In a hand valve, soft PTFE packing seals a 5.96 mm steel stem inside a 10 mm bore. This piece passes the gland nut's pressure on to the packing. The top of the packing lies 2 mm below the bore's rim, and the nut's flat inner face comes down from above, with a 6.4 mm hole for the stem.

As the packing wears, tightening the nut must be able to push it down by up to 1 mm more. The stem turns and slides through the piece, which mustn't scratch it or let packing creep past. The valve controls nitrogen or vacuum at room temperature. 1,600 are needed each year.

Soft packing needs an even push over its whole face, so this is a plain ring that nearly fills the space. The outside is 9.9 mm in the 10 mm bore, the inside 6.1 mm on the 5.96 mm stem. Gaps of 0.05 and 0.07 mm a side let it slide but leave PTFE little room to creep through.

It is 3 mm high: 2 mm sit in the bore and guide it, and 1 mm stands proud for the nut to take up.

Brass is softer than a steel stem, so the ring would wear first if they touched. It is turned from bar and tumbled, which takes off any burr that could score the stem.

The model, in build123d:

```python
"""Packing follower."""

from build123d import *

UP = (0, 0, 1)
BACK = (0, 1, 0)
RIGHT = (1, 0, 0)
PACKING_D = 10
FOLLOWER_H = 3
STEM_D = 6


def across(axis, offset):
    """The sketch plane square to an axis; its coordinates are the other two, in the order x, y, z."""
    return {"x": Plane.YZ.offset(offset), "y": Plane.XZ.offset(-offset), "z": Plane.XY.offset(offset)}[axis]


def rounds(axis, d, centres, start, end, mode=Mode.ADD):
    with BuildSketch(across(axis, start)) as sketch:
        with Locations(*centres):
            Circle(d / 2)
    extrude(sketch.sketch, end - start, dir={"x": RIGHT, "y": BACK, "z": UP}[axis], mode=mode)


def holes(axis, d, centres, start, end):
    rounds(axis, d, centres, start, end, Mode.SUBTRACT)


def rod(d, start, end):
    rounds("z", d, [(0, 0)], start, end)


def bore(d, start, end):
    holes("z", d, [(0, 0)], start, end)


inside = STEM_D + 0.1
outside = PACKING_D - 0.1
height = FOLLOWER_H

with BuildPart() as part:
    rod(outside, 0, height)
    bore(inside, 0, height)

result = part.part
```
